This piece holds a 2.5 inch drive between the side rails of a server tray built for 3.5 inch ones. Measure up from the drive's underside, forward from its connector end and sideways from the tray's centre. The rails' inner faces are 50.9 mm each side. Both are 0.76 thick and take 6-32 screws 6.35 up, at 28.5 and 130.1 forward; the right one also has a window 11.2 to 20.3 forward, 15.1 to 16.2 up. A second window, 74.7 to 82.3 forward and 14.8 to 17.5 up, takes a key of the light pipes, which slides 2 to the rear and lies flush with the rail's inner face; leave it room. The drive is 69.85 wide, 100.45 long and 7 to 15 high. It lies against the right rail, where two screws take the connector's 60 N. Its left side has M3 holes 2 to 3 deep, 3 up, at 14 and 90.6. It must go in from below with the rails in place. Earthing springs press on this piece's front edge, 147 forward and 15.2 to 16.1 up. Nothing may hang more than 0.1 mm below the drive. We need 100,000 a year.

The drive fills the height, so the plate is a flat deck above it with flanges and tabs bent down. It is 0.91 mm galvanised steel from a progressive die, and leaves 0.19 mm over a 15 mm drive.

The left flange runs the full length and has two tapped collars. The right one ends 102 forward, just ahead of the drive's nose, so it has room for only one. At the rear a hook goes through the rail's window instead, with 0.05 mm of play.

Two tabs stand 1.9 mm off the drive's left side, each with a lanced tang that enters a hole by 0.9. The drive hooks on tilted and swings up. At 15 high it measures 70.9 across the corner and must shift 1.0 mm left, so the tangs then go 1.9 deep. Tangs that enter by 1.7 would go 2.7 deep, 0.7 mm too far for a 15 mm drive with holes 2 deep. The 0.1 mm left in such holes is the weak spot. A third tab stops the nose at 0.25 mm.

Each collar gives 1.8 mm of thread, against 0.91 in plain sheet.

The part in CadQuery (millimetres):

```python
"""Adapter plate, with the deck's underside on z = 0, 15.19 above the drive's underside; y runs to the rear, up to the connector end at REAR.

The heights among the constants are the tray's, where the drive's underside lies at DATUM.
"""

import cadquery as cq
from math import atan2, cos, degrees, hypot, pi, radians, sin

PLAY = 0.1
HALF, DATUM = 101.6 / 2 + PLAY, 0.5
REAR = 149.5  # connector end
SIDE_HOLES, SIDE_HOLE_Z = [REAR - 28.5, REAR - 70.1, REAR - 130.1], DATUM + 6.35
UNC_D = 3.5
DRIVE_W, DRIVE_L, DRIVE_PLAY, SWING_ROOM = 69.85, 100.45, 0.25, 1.9
DRIVE_HOLES, DRIVE_HOLE_Z = [REAR - 14, REAR - 90.6], DATUM + 3
TANG_W = 2
TANG_ENTRY = 0.9  # a 15 mm drive goes 1.0 further onto the tangs as it swings up, and its holes may be only 2 deep
SHEET, BEND_R, RELIEF, CORNER = 0.76, 0.8, 1, 0.4
K = 0.38  # a bend's neutral layer, as a share of the thickness
RAIL_OUT = HALF + SHEET
PLATE, DECK_TOP, DECK_CHAMFER, DECK_GAP, RIGHT_FLANGE_TO = 0.91, 16.6, 2, 0.5, 47.5
DECK_FRONT, PLATE_COLLAR = REAR - 147, 0.9  # the plate is as long as the large drive that it stands in for
DECK_Z, PLATE_BEND, ALLOWANCE = DECK_TOP - PLATE, PLATE + BEND_R, pi / 2 * (BEND_R + K * PLATE)
SIDE_TAB, STOP_TAB, STOP_TAB_X, WINDOW_R = (11, 14.4), (21, 10.5), 17.5, 2  # width and length
DART_D, DART_H, DART_BACK = 1.4, 0.4, 2.1  # the dart in each tab's bend is a dent beside it
HOOK_NECK, HOOK_TOE, HOOK_REACH, HOOK_PLAY = (129.5, 135.5), 2.5, 1.6, 0.05  # the deck hooks into the right rail
PIPE_SLIDE = 2
KEY_Y = (69.5, 74.5)


def outline(corners):
    """A face from corners (x, y) or (x, y, radius)."""
    face = cq.Sketch().polygon([c[:2] for c in corners + corners[:1]])
    for x, y, radius in [c for c in corners if len(c) == 3]:
        face = face.reset().vertices(cq.selectors.NearestToPointSelector((x, y, 0))).fillet(radius)
    return face.reset()


def placed(corners, at, turn):
    c, s = cos(radians(turn)), sin(radians(turn))
    return [(at[0] + x * c - y * s, at[1] + x * s + y * c, *r) for x, y, *r in corners]


def notch(at, turn, width=RELIEF, depth=RELIEF / 2, radius=CORNER):
    """A notch in an edge that heads along turn with the metal on its left; by default a bend's relief."""
    return placed([(0, 0), (0, depth, radius), (width, depth, radius), (width, 0)], at, turn)


def flange(start, end, length, radius):
    """A plain flange on the right of the edge from start to end."""
    dx, dy = end[0] - start[0], end[1] - start[1]
    corners = [(0, 0), (0, -length, radius), (hypot(dx, dy), -length, radius), (hypot(dx, dy), 0)]
    return placed(corners, start, degrees(atan2(dy, dx)))


def tab(leg, window, at, turn, slot=RELIEF):
    """A tab that points along turn and the window round it, from their right halves."""
    side = leg[0][1]
    relief = [(0, side), (-slot / 2, side, slot / 3), (-slot / 2, side - slot, slot / 3)]
    return [placed(half + [(x, -y, *r) for x, y, *r in half[::-1]], at, turn) for half in (leg, relief + window)]


def sheet(corners, windows=(), collars=()):
    """Flat metal with windows; tapped collars (x, y, thread, height) stand on its underside."""
    flat = cq.Workplane().placeSketch(outline(corners)).extrude(PLATE)
    for window in windows:
        flat = flat.cut(cq.Workplane().placeSketch(outline(window)).extrude(PLATE))
    for x, y, thread, height in collars:
        foot = cq.Workplane(origin=(x, y, -height))
        flat = flat.union(foot.circle((thread + PLATE) / 2).extrude(PLATE + height))
        flat = flat.cut(foot.circle(thread / 2).extrude(PLATE + height))
    return flat


def folded(leg, flat):
    """The flat flange of outline leg folded down, with its bend."""
    a, b = cq.Vector(*leg[0]), cq.Vector(*leg[-1])
    below = cq.Vector(0, 0, -BEND_R)
    root = cq.Plane(origin=a, xDir=b - a, normal=(b - a).cross(cq.Vector(0, 0, 1)))
    bend = (
        cq.Workplane(root)
        .rect((b - a).Length, PLATE, centered=False)
        .revolve(90, (0, -BEND_R), (1, -BEND_R))
    )
    return flat.rotate(a + below, b + below, 90).union(bend)


def drop(z):
    """How far along a flange of the plate the height z lies."""
    return DECK_Z - BEND_R - z


def drive_tab(size, at, turn):
    half, length = size[0] / 2, size[1]
    return tab([(0, -half), (length, -half, WINDOW_R - RELIEF)], [(length + ALLOWANCE + RELIEF, -half - RELIEF, WINDOW_R)], at, turn)


DECK_HALF, DECK_EDGE, DECK_END = HALF - PLATE_BEND, HALF - DECK_GAP, REAR - DECK_CHAMFER
HOOK_X, HOOK_Y = (RAIL_OUT + HOOK_PLAY, RAIL_OUT + HOOK_REACH), HOOK_NECK[0] - HOOK_TOE
DECK_HOOK = [(DECK_EDGE, HOOK_NECK[0]), (HOOK_X[0], HOOK_NECK[0]), (HOOK_X[0], HOOK_Y), (HOOK_X[1], HOOK_Y), (HOOK_X[1], HOOK_NECK[1]), (HALF, HOOK_NECK[1])]
KEY_NOTCH = notch((DECK_EDGE, KEY_Y[0] - PIPE_SLIDE - RELIEF), 90, KEY_Y[1] - KEY_Y[0] + 2 * (PIPE_SLIDE + RELIEF), RELIEF)
DECK = [(-DECK_HALF, DECK_FRONT), (DECK_HALF, DECK_FRONT), *notch((DECK_HALF, RIGHT_FLANGE_TO), 90)[:3], (DECK_EDGE, RIGHT_FLANGE_TO + RELIEF, CORNER),
        *KEY_NOTCH, *[(*c, CORNER) for c in DECK_HOOK], (HALF, DECK_END, CORNER), (HALF - DECK_CHAMFER, REAR, CORNER),
        (DECK_CHAMFER - DECK_HALF, REAR, CORNER), (-DECK_HALF, DECK_END)]
RIGHT_FLANGE = flange((DECK_HALF, DECK_FRONT), (DECK_HALF, RIGHT_FLANGE_TO), drop(DATUM), WINDOW_R)
LEFT_FLANGE = flange((-DECK_HALF, DECK_END), (-DECK_HALF, DECK_FRONT), drop(DATUM), WINDOW_R)
PLATE_SCREWS = {-1: SIDE_HOLES[::2], 1: SIDE_HOLES[2:]}  # on the right the drive leaves room for the front one only
FLANGES = [(leg, [(way * (DECK_HALF + drop(SIDE_HOLE_Z)), y, UNC_D, PLATE_COLLAR) for y in PLATE_SCREWS[way]])
           for way, leg in ((-1, LEFT_FLANGE), (1, RIGHT_FLANGE))]
TANG_L = PLATE / 2 + SWING_ROOM + TANG_ENTRY
TAB_ROOTS = [((DECK_HALF - DRIVE_W - SWING_ROOM, y), 0) for y in DRIVE_HOLES] + [((STOP_TAB_X, REAR - DRIVE_L - DRIVE_PLAY - PLATE_BEND), 90)]
TABS = [(*drive_tab(SIDE_TAB, at, turn), [(at[0] + drop(DRIVE_HOLE_Z), at[1])]) for at, turn in TAB_ROOTS[:2]]
TABS += [(*drive_tab(STOP_TAB, *TAB_ROOTS[2]), [])]
DARTS = [placed([(-DART_BACK, 0)], at, turn)[0] for at, turn in TAB_ROOTS]


def lanced(leg, tangs):
    """A flat tab with a tang lanced up from it."""
    part = sheet(leg)
    for x, y in tangs:
        part = part.cut(cq.Workplane(origin=(x - TANG_L / 2, y, PLATE / 2)).box(TANG_L, TANG_W, PLATE))
        part = part.union(cq.Workplane(origin=(x, y, PLATE / 2)).box(PLATE, TANG_W, TANG_L, centered=(True, True, False)))
    return part


plate = sheet(DECK, [window for _, window, _ in TABS])
dart = cq.Solid.makeCone(DART_D / 2, DART_D / 2 + DART_H, DART_H)
darts = cq.Workplane(origin=(0, 0, -DART_H)).pushPoints(DARTS).eachpoint(dart, True)
plate = plate.union(darts).cut(darts.translate((0, 0, PLATE)))
for leg, collars in FLANGES:
    plate = plate.union(folded(leg, sheet(leg, collars=collars)))
for leg, _, tangs in TABS:
    plate = plate.union(folded(leg, lanced(leg, tangs)))

result = plate
```
